- Links a cabinet door to the frame and stops it at 110 degrees. It must not hinder the door from closing.
- Datum: the door's pivot axis, with the door shut.
- Pin on the door: 119 toward the cabinet's middle, 42 back. Pin on the frame: 214 toward the middle, 57 back. Both are upright at the same level.
- Each pin has a shoulder 8 mm in diameter and 4 mm long under a 13 mm head.
- Worst load: 100 N at the door's free edge, 451 from the pivot, with the stay pulling on a 95 mm lever. 100 × 451 / 95 = 475 N.
- Room: the cabinet's middle is 439 from the pivot; the opposite door's stay lies beyond it.
- It is worked at every opening, in a dry room.
- One per door, two doors, 400 cabinets a year: 800.

The pins are 96.2 mm apart with the door shut and 282.6 mm apart at 110 degrees. A flat strip with an eye on the door pin and a slot over the frame pin covers that travel, and the slot's end is the stop.

The pins come closest, 95.3 mm, with the door a few degrees open. The slot's inner end is centred at 93.2 mm, so 2 mm remains and the stay never blocks closing. When shut, the 304.5 mm strip ends 29 mm before the cabinet's middle.

Eye and slot are 8.3 mm wide for the 8 mm shoulders. At 3 mm thick, the strip has 1 mm of play under the heads and swings freely.

The strip is 20 mm wide, which leaves 5.85 mm of steel round the eye. Taken as a short beam resting on its ends, that end sees 475 × 14.15 / 4 / 17.1 = 98 MPa; DC01 may yield at 140.

It is laser cut and zinc plated, because paint would wear off under the sliding pin.

CAD program (build123d, mm):

```python
"""Stay. Origin: the middle of the eye, on the underside; the slot lies toward +x.
The positions of pivot and pins below count from the cabinet's middle and the door's face."""

from build123d import *

WIDTH = 900
HALF = WIDTH / 2
THICK = 3
PIVOT_X = HALF - 11
PIVOT_Y = 18
SWING = 110
STAY_DOOR = (320, 60)
STAY_FRAME = (225, 75)
STAY_W = 20
STAY_SLOT = 8.3


def stay_reach(swing):
    """From the stay's pin on the door to its pin on the frame."""
    door = Vector(STAY_DOOR[0] - PIVOT_X, STAY_DOOR[1] - PIVOT_Y).rotate(Axis.Z, swing)
    return Vector(STAY_FRAME[0] - PIVOT_X, STAY_FRAME[1] - PIVOT_Y) - door


near, far = stay_reach(0).length - 3, stay_reach(SWING).length - 0.15
with BuildPart() as stay:
    with BuildSketch():
        SlotCenterPoint((far / 2 + 1, 0), (far + 2, 0), STAY_W)
        SlotCenterPoint(((near + far) / 2, 0), (far, 0), STAY_SLOT, mode=Mode.SUBTRACT)
        Circle(STAY_SLOT / 2, mode=Mode.SUBTRACT)
    extrude(amount=THICK)

result = stay.part
```
